After its last test, each toy quadcopter gets an inspection mark under the tail, where the buyer can find it.

- Goes on a flat, black ABS face, 2 mm above the floor when the craft stands.
- The face, measured back from the body's centre: 8.1 mm to each side at 17 mm, 5.3 mm at 22 mm and 2.9 mm at 26.2 mm. An opening in front of it reaches back to 15.9 mm on the centreline.
- Room for an inspector's mark of 7 × 3 mm, easy to see against black.
- Applied by hand in one movement; must not lift at its edge when the craft slides on a floor.
- Carries no load. Indoor and dry outdoor use.
- 200,000 a year.

White self-adhesive PET film shows up on black and, unlike paper, doesn't soften when handled with damp fingers. It is cut on a steel-rule die, which suits a flat outline in this number.

The outline is an ellipse of 10.4 × 5.6 mm. It has no corners for a floor to catch and peel, and the 7 × 3 mm mark fits inside it. Set across the tapering face at a slant, square to one of its edges, it stays on the flat and clear of the opening in front.

At 0.1 mm thick it takes next to nothing from the 2 mm under the body.

The part in CadQuery (millimetres):

```python
"""Sticker."""

import cadquery as cq

sticker_size = (10.4, 5.6, 0.1)

result = (
    cq.Workplane("XY")
    .ellipse(sticker_size[0] / 2, sticker_size[1] / 2)
    .extrude(sticker_size[2])
)
```
